- Ground runner of a camera drone, one on each side, both alike.
- Datum: the rear strut's screw; forward is negative, along the skid.
- Struts: feet with a 12.3 mm bore at 0 and -32 mm, each crossed by a level M2 screw.
- Ends: rubber caps for a round end of 12 mm, gripping 16 mm.
- The right skid houses a magnetic compass, 9.9 mm across, from -84 to -58 mm, well away from the motor currents. Its 2 mm lead leaves upward ahead of the front strut.
- The aircraft's centre of mass is at -22 mm, about 120 mm above the ground. It must not tip on a 20° slope.
- Hard level landing: 40 N on each skid.
- Wet grass. 1,200 a year.

A compass inside rules out steel, and a round bore for it suggests tube. Phenolic laminate tube of 12 × 10 mm fits strut feet and end caps outside and the compass inside. It only needs sawing and drilling in a jig.

The skid runs from -86 to 36 mm. The front end is set by the compass. At the rear, 58 mm behind the centre of mass at a height of 120 mm gives 26° before it tips.

In the hard landing the front cap takes about 19 N, 46 mm ahead of the front strut. That is 0.87 N m on 88 mm³, or 10 MPa. A landing on one tip alone is far harsher, and this overhang is the weak place.

The strut screws cross level through 2.2 mm holes, near the neutral axis for upward loads. The 3.2 mm lead hole goes through the top wall only, at -46 mm. Both skids get it, so there is one part to stock.

The model, in build123d:

```python
"""Skid. X runs aft along its axis from the rear strut's screw, Y is up; names in _Y give places along the skid."""

import math
from build123d import *

M2_CLEAR = 2.2
SKID_Y = (-86, 36)
SKID_D = 12
SKID_WALL = 1
STRUT_Y = (-32, 0)
SKID_HOLE_Y = -46
SKID_HOLE_D = 3.2
UP = (Align.CENTER, Align.CENTER, Align.MIN)
SUB = Mode.SUBTRACT


def peg(points, d, z0, z1, draft=0.0, mode=Mode.ADD):
    """Round bosses or holes, d across at z0, narrowing by the draft toward z1."""
    far = d / 2 - abs(z1 - z0) * math.tan(math.radians(draft))
    with Locations(*(Location((x, y, z0), (0 if z1 > z0 else 180, 0, 0)) for x, y in points)):
        if draft:
            Cone(d / 2, far, abs(z1 - z0), align=UP, mode=mode)
        else:
            Cylinder(d / 2, abs(z1 - z0), align=UP, mode=mode)


def rod_x(d, x0, x1, z=0, mode=Mode.ADD):
    with Locations(((x0 + x1) / 2, 0, z)):
        Cylinder(d / 2, abs(x1 - x0), rotation=(0, 90, 0), mode=mode)


with BuildPart() as skid:
    rod_x(SKID_D, *SKID_Y)
    rod_x(SKID_D - 2 * SKID_WALL, *SKID_Y, mode=SUB)
    peg([(y, 0) for y in STRUT_Y], M2_CLEAR, -SKID_D, SKID_D, mode=SUB)
    with Locations(Location((SKID_HOLE_Y, 0, 0), (-90, 0, 0))):
        Cylinder(SKID_HOLE_D / 2, SKID_D, align=UP, mode=SUB)

result = skid.part
```
